At one fixing of an alternator rectifier, this part separates an earthed lug from a live one, and insulates the live output post where it leaves the housing. Datum: fixing axis, z 0 on the earthed lug's face, z toward the rotor, x toward the post. Sizes in mm.

- Earthed lug: 19 across, pocket 10.8 × 1.2 deep. Live lug: z 4.5 to 14.5, hole 10.8. Terminal board above it, to z 19.3, hole 10.6.
- Earthed rivet, 7.9 across, on the axis; clamp 0.8 kN.
- Post at x 21: 16 across at z 4.5, tapering to 15 at z −24.5.
- Housing wall from z −20 to −24, hole 19. The cable pulls the post sideways with 150 N.
- A terminal cap outside is keyed at radius 8.5 about the post, from 145° to 166° (anticlockwise from x, seen from the rotor), at least 3 deep.
- 0.8 of solid insulation; up to 180 °C.
- 200,000 a year.

Both jobs sit 21 mm apart, so one moulding in PPS with 40 % glass does them, and the rivet's clamp holds it all. The material stands the 180 °C.

- The spacer end is 4.5 mm thick. Its sleeve, with a 1.07 mm wall, insulates the rivet and centres the live lug and the board; a 1 mm spigot finds the earthed pocket.
- A short web, 8 mm wide, joins it to the post's tube.
- The tube's bore tapers like the post and leaves 0.15 mm a side. Its wall is 1.6 mm, twice the insulation asked for.
- Where it enters the housing wall, the tube is 18.65 mm across in the 19 mm hole. The wall therefore steadies the post after a small movement when the cable pulls.
- The tube ends level with the wall's outer face. From there a curved tab, 1.4 mm thick and 3.5 mm long, keys the cap.
- All surfaces draw along z, with a core pin from each mould half.

CAD program (FreeCAD, mm):

```python
"""Stud insulator. A spacer with a tube round the stud's post. The rivet holds it.

The solid has z 0 on the earthed lug's face. PLUS_PARTING, MINUS_PARTING, POST_END and BUSH_END
are levels from the live lug's face toward the rotor, which lies at z 14.5.
"""

import math

import FreeCAD as App
import Part
from FreeCAD import Vector

DRAFT = 1
CORE_DRAFT = 2
EDGE = 0.5  # radius or chamfer of outer edges
LEAD_IN = 0.4  # chamfer of the sleeve's end
LUG_T = 10
SPACER_T = 4.5
PLUS_PARTING = -LUG_T
MINUS_PARTING = PLUS_PARTING - SPACER_T
FREE_HOLE = 8.2
STUD_OFFSET = 21
POST_D, POST_END = 16, -39  # the cable's nut, at 7 N m, draws the alternator's terminal bush of 15 x 7 against this face
SPACER_D, SPACER_LAND, LAND_D = 21.8, 0.25, 18.5
SLEEVE_D, SLEEVE_L, SPIGOT_L = 10.6, 14.4, 1  # the sleeve runs through the positive lug and the board, and centres both
GROOVE_R, GROOVE_DEPTH = (6.4, 7.8), 2.4
SPACER_RIM = SPACER_T - SPACER_LAND
BUSH_BORE, BUSH_WALL, BUSH_END, BUSH_WEB = POST_D + 0.3, 1.6, POST_END + 0.5, (4, 8)  # steadies the post in the housing's hole
KEY_R, KEY_ARC, KEY_T, KEY_L = 8.5, (145, 166), 1.4, 3.5  # keys the alternator's terminal cap


def drafted(length, angle=DRAFT):
    """How far a wall leans over a length."""
    return length * math.tan(math.radians(angle))


def revolved(profile, x=0):
    """A closed profile of (radius, z) points, turned about the upright axis at x."""
    points = [Vector(x + r, 0, z) for r, z in profile]
    face = Part.Face(Part.makePolygon(points + points[:1]))
    return face.revolve(Vector(x, 0, 0), Vector(0, 0, 1), 360)


def circles(shape):
    """The circular edges, from the smallest to the largest."""
    edges = [e for e in shape.Edges if isinstance(e.Curve, Part.Circle)]
    return sorted(edges, key=lambda e: e.Curve.Radius)


def make_spacer():
    top = SPACER_T + SLEEVE_L
    groove_lean = drafted(GROOVE_DEPTH, CORE_DRAFT)
    profile = [
        (FREE_HOLE / 2 + drafted(top + SPIGOT_L, DRAFT / 2), -SPIGOT_L),
        (SLEEVE_D / 2 - drafted(SPIGOT_L), -SPIGOT_L),
        (SLEEVE_D / 2, 0),
        (GROOVE_R[0], 0),
        (GROOVE_R[0] + groove_lean, GROOVE_DEPTH),
        (GROOVE_R[1] - groove_lean, GROOVE_DEPTH),
        (GROOVE_R[1], 0),
        (LAND_D / 2, 0),
        (LAND_D / 2, SPACER_LAND),
        (SPACER_D / 2 - drafted(SPACER_RIM - SPACER_LAND), SPACER_LAND),
        (SPACER_D / 2, SPACER_RIM),
        (LAND_D / 2, SPACER_RIM),
        (LAND_D / 2, SPACER_T),
        (SLEEVE_D / 2, SPACER_T),
        (SLEEVE_D / 2 - drafted(SLEEVE_L, DRAFT / 2), top),
        (FREE_HOLE / 2, top),
    ]
    spacer = revolved(profile)
    # the rim's lower edge is the second largest circle
    spacer = spacer.makeFillet(EDGE, [circles(spacer)[-2]])
    top_edges = [e for e in circles(spacer) if abs(e.Curve.Center.z - top) < 1e-6]
    return spacer.makeChamfer(LEAD_IN, [top_edges[-1]])


def bush_cone(d):
    """A round body along the post, from the spacer's rim down to the bush's end."""
    length = SPACER_RIM - end
    return Part.makeCone(
        d / 2,
        d / 2 - drafted(length),
        length,
        Vector(STUD_OFFSET, 0, SPACER_RIM),
        Vector(0, 0, -1),
    )


def make_key():
    inner, outer = KEY_R - KEY_T / 2, KEY_R + KEY_T / 2
    lean = drafted(KEY_L)
    ring = revolved(
        [(inner, end), (outer, end), (outer - lean, end - KEY_L), (inner + lean, end - KEY_L)],
        STUD_OFFSET,
    )
    reach = 2 * outer
    centre = Vector(STUD_OFFSET, 0, end)
    corners = [
        centre + Vector(reach * math.cos(math.radians(a)), reach * math.sin(math.radians(a)), 0)
        for a in KEY_ARC
    ]
    # a slant along the sector's middle gives both of its sides their draft
    middle = math.radians(sum(KEY_ARC) / 2)
    slant = lean / math.sin(math.radians((KEY_ARC[1] - KEY_ARC[0]) / 2))
    sector = Part.Face(Part.makePolygon([centre, *corners, centre])).extrude(
        Vector(slant * math.cos(middle), slant * math.sin(middle), -KEY_L)
    )
    return ring.common(sector)


def make_web():
    length = SPACER_RIM - 2 * EDGE
    lean = drafted(length)
    x, y = BUSH_WEB[0] / 2, BUSH_WEB[1] / 2
    # the wedge narrows along its y, which is then turned to point down
    web = Part.makeWedge(-x, 0, -y, -y + lean, -x + lean, x, length, y, y - lean, x - lean)
    web.Placement = App.Placement(
        Vector(SPACER_D / 2, 0, SPACER_RIM), App.Rotation(Vector(1, 0, 0), -90)
    )
    return web


end = BUSH_END - MINUS_PARTING
bush = (
    make_spacer()
    .fuse(make_web())
    .fuse(bush_cone(BUSH_BORE + 2 * BUSH_WALL))
    .fuse(make_key())
    .cut(bush_cone(BUSH_BORE))
    .removeSplitter()
)

result = bush
Part.show(result)
```
